- Leads eight PTFE tubes, 1.6 mm outside, through a robot's palm to four fingers. A line in each tube pulls up to 193 N at stall.
- Datum: the wrist axis (z = 0), the hand's middle (x = 0), fingers downward.
- Room: 13 mm deep, between palm and back cover. The palm's floor is cut away at x -41 to -11, z -32 to -61, where the thumb servo lies 1.5 mm deeper, and over an empty pocket at x 7 to 36, z -41 to -55.
- The fingers' knuckles hang in the palm by keys, whose heads are 18 mm wide and reach 17.5 mm above the hinges. Beyond x = -3, the wrist servo and the thumb servo's lead take the room down to z = -37.
- Each finger has two tubes, 5.5 mm to either side of the room's middle plane.
- They enter at z = -32.5, x -17.4, -14.6, -11.8 and -9, for index to little finger.
- They end 17.5 mm above the finger hinges, at x/z -38/-77, -13/-80, 12/-77 and 36.5/-69, splayed 9, 3, 3 and 9 degrees outward.
- No bend tighter than 7 mm.
- The cover has pegs of 6 mm at x -21 and 7 mm at x 0, both at z -55.
- The right hand is a mirror image; one part should serve both.
- Yearly: 100.

Tubes left loose would straighten under pull and change the lines' length, so each lies in a groove, 1.9 mm wide and 2 deep. Curling lines run in one face and opening lines in the other. Both faces are alike, so the guide is turned over for the other hand and one part serves both.

The body is 12.8 mm thick and lies in its 13 mm room with 0.2 mm to spare. The cover closes one row of grooves, but the palm closes only part of the other, that of the curling lines. There the tubes of index, middle and ring finger have 1.6 mm, their whole thickness, to rise toward the thumb servo, and the lines, which come at a slant from the wrist, pull them that way out of their grooves; those of ring and little finger have their second bend over the open pocket. So the palm's designer is asked to lay a 1.5 mm nylon sheet of 30 x 28 mm on the thumb servo, with a 7 mm hole for the peg and a corner of 14 x 2.5 mm cut out for the index finger's key, and to leave out the palm's pocket. Without both, the guide does not hold these tubes. The bends have a radius of 7 mm. There a stalled line presses the groove's wall with 193 / (7 x 1.6) = 17 MPa, which PA12 bears for short stalls. The ribs between the grooves decide where these bend first. If all did so at z = -41, the rib between the grooves of ring and little finger would be 1.15 to 1.6 mm thick at the ring finger's first bend, where the line presses it with 193 / 7 = 27.6 N on each mm, 1.1 mm above its foot. That would bend it with 6 x 27.6 x 1.1 / 1.15² = 138 MPa where it is thinnest and 71 MPa where it is thickest, a rough sum for so short a rib, but PA12 breaks at about 48. The rib between the grooves of middle and ring finger would be 1.58 mm thick at the middle finger's first bend, which gives 73 MPa by the same sum. So only the grooves of index and little finger bend first at z = -41, the ring finger's at z = -44.5 and the middle finger's at z = -46. That leaves the first rib at least 2.2 mm and 38 MPa, and the second 2.4 mm and 32 MPa. The ring finger's grooves pass the 7 mm peg's hole with only 1 mm of wall, but they run straight there, so that the line does not press it.

Curved grooves in two faces cost nothing extra in nylon powder, and need no second set-up as milling would.

The 7 mm peg enters a 7.4 mm hole, and the 6 mm peg a slot of 7.6 x 6.4, which takes up errors in their spacing. No screw holds the guide. The top edge is bevelled to lead the tubes onto their groove floors.

The model, in CadQuery:

```python
"""Palm guide. It has the grooves of the curling lines in one face and those of the opening lines in the other, so that it serves both hands. The cover's two pegs locate it, in a hole and a slot."""

import cadquery as cq

PALM_Y = (-14.5, 13)
KNUCKLES = dict(index=(-38, -77, -9), middle=(-13, -80, -3), ring=(12, -77, 3), little=(36.5, -69, 9))  # x, z, splay
KNUCKLE_Y = -8
KNUCKLE_KEY = (12, 14.6, 17.5)
LINER_R = 7
LINER_GROOVE = (1.9, 2)
LINER_X, LINER_Z, LINER_END = dict(index=-17.4, middle=-14.6, ring=-11.8, little=-9), -32.5, 24  # where the grooves begin, and how far from its knuckle each bends a second time
LINER_BEND = dict(index=-41, middle=-46, ring=-44.5, little=-41)  # z of each groove's first bend; the steps leave ribs that bear a stalled line
SERVO_PEG = (-21, -55)
PEG_SLOT = (7.6, 6.4)
KNUCKLE_AT = {name: cq.Location((x, KNUCKLE_Y, z), (0, 1, 0), -splay) for name, (x, z, splay) in KNUCKLES.items()}
PALM_SCREW = (0, -55)


def knuckle_point(finger, x, z):
    """x, z in the palm of a point given in a knuckle's own frame."""
    p = (KNUCKLE_AT[finger] * cq.Location((x, 0, z))).toTuple()[0]
    return p[0], p[2]


def key_tops(up, half=5):
    """x, z of two points over each knuckle's key."""
    return [knuckle_point(finger, x, KNUCKLE_KEY[2] + up) for finger in KNUCKLES for x in (-half, half)]


def liner_way(finger):
    """x, z of the corners of a finger's tubes."""
    ends = [knuckle_point(finger, 0, z) for z in (LINER_END, KNUCKLE_KEY[2])]
    return [*((LINER_X[finger], z) for z in (LINER_Z, LINER_BEND[finger])), *ends]


(width, depth), top = LINER_GROOVE, LINER_Z
half = KNUCKLE_Y - PALM_Y[0] - 0.1

part = (
    cq.Workplane("XZ")
    .polyline([(34, -42), (30, -38), (-3, -38), (-5, top), (-21.5, top), (-23, -38), (-39, -49), *key_tops(0.4, 4)])
    .close()
    .extrude(half, both=True)
)

# the tubes are led onto their floors
side = [(half - depth - 0.7, top), (half, top - 6), (half, -80)]
part = part.intersect(
    cq.Workplane("YZ")
    .polyline([*side, *((-y, z) for y, z in reversed(side))])
    .close()
    .extrude(60, both=True)
)

for place in KNUCKLE_AT.values():
    part = part.cut(
        cq.Workplane(cq.Plane(place)).box(2 * 9.4, 60, KNUCKLE_KEY[2] + 0.4, centered=(True, True, False))
    )

for finger in KNUCKLES:
    first, *bends, last = (cq.Vector(x, 0, z) for x, z in liner_way(finger))
    path = cq.Wire.makePolygon(
        [first + cq.Vector(0, 0, 1), *bends, last + (last - bends[-1]).normalized()]
    ).fillet(LINER_R)
    groove = cq.Workplane("XZ").newObject([path]).toPending().offset2D(width / 2).extrude(depth)
    part = part.cut(groove.translate((0, half, 0))).cut(groove.translate((0, depth - half, 0)))

part = part.cut(cq.Workplane("XZ").center(*SERVO_PEG).slot2D(*PEG_SLOT).extrude(half, both=True))
part = part.cut(cq.Workplane("XZ").center(*PALM_SCREW).circle(7.4 / 2).extrude(half, both=True))

result = part
```
